Operators push a tool carriage along its rail by upright hand grips, each with a push button on top. This stem stands between the carriage and the grip and brings the grip's lower end 70 to 85 mm above the carriage's surface. Below, it goes either into an M12 thread under a 3 mm sheet, or through a 10 mm plate into an M12 nut 10.8 mm high. Above, it enters an M12 thread 26 mm deep in the 130 mm long grip. The button's 3 mm lead must run down inside. A hard shove is 300 N at the middle of the grip. Make 160 a year.

The shove bends the stem most just above its lower thread: 300 N × (77 + 65) mm = 42.6 N m. The lead needs a 6 mm bore, and the run-out behind the thread leaves 9.4 mm outside, so the section modulus there is 68 mm³ and the stress 626 N/mm².

Mild steel would bend at once. Bar of 42CrMo4 that comes hardened and tempered holds, with a yield strength of about 900 N/mm² at this size, and needs no heat treatment after turning. In sharp inner corners of the run-outs, repeated shoves could start a crack, so each of these corners has a radius of 1 mm. At the shoulder it reaches out to 11.4 mm across, which the usual countersink at the mouth of the grip's thread clears.

Between the threads the stem is 16 mm thick and 77 mm long. Its shoulders seat on the carriage and under the grip, and take part of the bending off the threads. They do so only when pulled tight, and a stem that is round all along would give a spanner no hold. So it has two flats at the middle of its length, 13 mm apart and 10 mm long. At their lower end the shove bends it with 300 N × 108.5 mm = 32.6 N m. Pulled tight, the flats may stand at any angle to the shove; at the worst one the section modulus there is 300 mm³, and the stress only 109 N/mm².

Each threaded end is 22 mm long, enough for the 10 mm plate and its nut together, 20.8 mm. Both ends are alike, so it can't be fitted upside down.

The part in CadQuery (millimetres):

```python
"""Grip stem. Hollow for the button's lead; M12 at both ends."""

import cadquery as cq

STEM_D = 16
STEM_L = 77
STEM_BORE = 6
STEM_THREAD, STEM_RELIEF, STEM_ROOT = 22, 4, 9.4
RELIEF_R = 1  # in the run-outs' inner corners, against cracks
FLATS, FLATS_L = 13, 10  # for a spanner: their distance and length

half = [
    (STEM_BORE / 2, -STEM_THREAD),
    (5, -STEM_THREAD),
    (6, 1 - STEM_THREAD),
    (6, -STEM_RELIEF),
    (STEM_ROOT / 2, -STEM_RELIEF),
    (STEM_ROOT / 2, 0),
    (STEM_D / 2, 0),
]
stem = (
    cq.Workplane("XZ")
    .polyline(half + [(r, STEM_L - z) for r, z in half[::-1]])
    .close()
    .revolve(360, (0, 0, 0), (0, 1, 0))
)
# the run-outs' inner corners are the smallest circles after the bore's
stem = stem.edges("%CIRCLE").edges(cq.selectors.RadiusNthSelector(1)).fillet(RELIEF_R)

flats = (
    cq.Workplane("XY", origin=(0, 0, STEM_L / 2))
    .pushPoints([(-FLATS, 0), (FLATS, 0)])
    .box(FLATS, STEM_D, FLATS_L)
)

result = stem.cut(flats)
```
